In a vehicle's chain drive, each idler slides in an upright steel channel. An M10 jack screw, coming down from the channel's top, sets the chain's tension. This piece closes the channel's top and holds that screw.

- Channel: 40 mm wide and 28 deep outside, 3 mm wall, open at the front.
- Screw: M10, upright, on the channel's centreline and 11 mm from its back face. A lock nut tightens on top.
- Load: the idler presses up with at most 8.5 kN. Its clamped bolt holds half of that by friction, so 4.3 kN reach the screw.
- Place: inside the hull, oily, now and then damp.
- 150 a year.

The screw pushes the piece upward off the channel, so it is a small plate in bending, welded on. I count only on the two flanges, 34 mm apart inside: 4.3 kN·34/4 = 37 N m. Beside the 10 mm hole 18 mm of width remain. At 8 mm thickness that is 192 mm³ and 190 MPa, under the 235 of S235. A 5 mm plate would see nearly 490. The weld along the back, close to the screw, helps further.

Its outline is the channel's own, 40 x 28 mm, so it is placed by feel and welded round the edge. The M10 thread goes right through, 11 mm from the back edge. It is laser-cut from plate and tapped before welding.

CAD program (CadQuery, mm):

```python
"""Stay cap. It sits on the channel's top at z = 0; x = y = 0 is its middle, and its back edge is at +y."""

import cadquery as cq

LIGHT = 40
STAY = (LIGHT, 28, 210)
STAY_T = 3
STAY_CAP_T = 8
SLIDER = (26, 40, 16)

IDLER_JACK_AT = STAY_T + SLIDER[2] / 2

result = (
    cq.Workplane("XY")
    .rect(*STAY[:2])
    .extrude(STAY_CAP_T)
    .edges("|Z")
    .fillet(2)
    .faces(">Z")
    .workplane(origin=(0, 0, STAY_CAP_T))
    .pushPoints([(0, STAY[1] / 2 - IDLER_JACK_AT)])
    .hole(10)  # tapped (through)
)
```
